Refrigerant has to boil all round a centrifuge's chamber and carry off about 700 W. Design the line that does this, from the expansion valve to the compressor.

Coordinates in mm from the spindle (x right, y back) and the bench (z). The chamber wears a copper jacket, 0.5 thick, 453.3 outside diameter, from z 138 to 290; the line is soldered to it. A guard of inner radius 255 surrounds this, with openings on the left, 31 wide, at y −70 and y 45, from z 268 up.

The valve's socket takes an 8 mm tube, seated at (−278, −70, 282) and facing right. The compressor's socket also takes 8 mm, seated at (−303, 142, 207) and facing up. Just before the compressor, a 45 mm sensing bulb needs a straight run to lie on.

Pressure reaches 14 bar. One per machine, 3,000 a year.

One unbroken tube has no joint hidden in the insulation, where a leak could not be mended. So the whole line is a single length of copper, 8 mm outside with a 0.8 mm wall, bent to shape. At 14 bar the wall carries 1.4 × 3.2 / 0.8 = 5.6 MPa.

From the valve the tube drops to z 150, makes three rising turns round the jacket and leaves at z 282. Between turns, 44 mm apart, no spot is over 22 mm from a tube. With 0.5 mm copper that costs 4 to 5 K; the jacket's edges, up to about 55 mm off, run warmer. Two turns over the same height would more than double it.

The drop runs outside the turns, 2.4 mm clear of them and about 10 mm inside the guard. Bends are 22 mm in radius, 2.75 diameters, which the tube takes without flattening much. After the guard, a straight run of about 53 mm holds the sensing bulb.

The model, in build123d:

```python
"""Evaporator."""

from math import cos, radians, sin
from build123d import *

AXIS_X, AXIS_Y = 68, 18
BOWL_R = 225
BOWL_T = 1
PIPE_D = 8
PIPE_WALL = 0.8
PIPE_BEND = 22
SOCKET_L = 8
JACKET_R = BOWL_R + BOWL_T + 0.15
JACKET_T = 0.5
COIL_R, COIL_Z, COIL_PITCH, COIL_TURNS, RISER_Y = JACKET_R + JACKET_T + 0.1 + PIPE_D / 2, 150, 44, 3, -70
PIPE_Z = COIL_Z + COIL_PITCH * COIL_TURNS
COMPRESSOR_AT = (-235, 195)
STUB_Y = 35
STUB_Z = 215
VALVE_AT = (-222, AXIS_Y + RISER_Y, PIPE_Z)  # like COMPRESSOR_AT, from the cabinet's origin; the spindle is at (AXIS_X, AXIS_Y) there
VALVE_SEAT = 12
Y = Vector(0, 1, 0)
CUT = Mode.SUBTRACT


def polar(r, angle, z=0):
    return Vector(r * cos(radians(angle)), r * sin(radians(angle)), z)


COIL_IN = [(VALVE_AT[0] + VALVE_SEAT - AXIS_X, RISER_Y, PIPE_Z), (-COIL_R, RISER_Y, PIPE_Z), (-COIL_R, RISER_Y, COIL_Z), (-COIL_R, 0, COIL_Z)]
OUTLET_Y, SUCTION_X, SUCTION_Y = 45, COMPRESSOR_AT[0] - AXIS_X, COMPRESSOR_AT[1] - STUB_Y - AXIS_Y
COIL_OUT = [(-COIL_R, 0, PIPE_Z), (-COIL_R, OUTLET_Y, PIPE_Z), (SUCTION_X, OUTLET_Y, PIPE_Z), (SUCTION_X, SUCTION_Y, PIPE_Z), (SUCTION_X, SUCTION_Y, STUB_Z - SOCKET_L)]


def coil_path():
    """Down from the valve, round the bowl in rising half turns, and across to the compressor."""
    with BuildLine() as path:
        FilletPolyline(COIL_IN, radius=PIPE_BEND)
        for k in range(2 * COIL_TURNS):
            TangentArc([polar(-COIL_R, 180 * n, COIL_Z + n * COIL_PITCH / 2) for n in (k, k + 1)], tangent=Y * (-1) ** k)
        FilletPolyline(COIL_OUT, radius=PIPE_BEND)
    return path.wire()


path = coil_path()
d = PIPE_D
wall = PIPE_WALL

with BuildPart() as tube:
    with BuildSketch(Plane(path @ 0, z_dir=path % 0)):
        Circle(d / 2)
        if wall:
            Circle(d / 2 - wall, mode=CUT)
    sweep(path=path)

result = tube.part
```
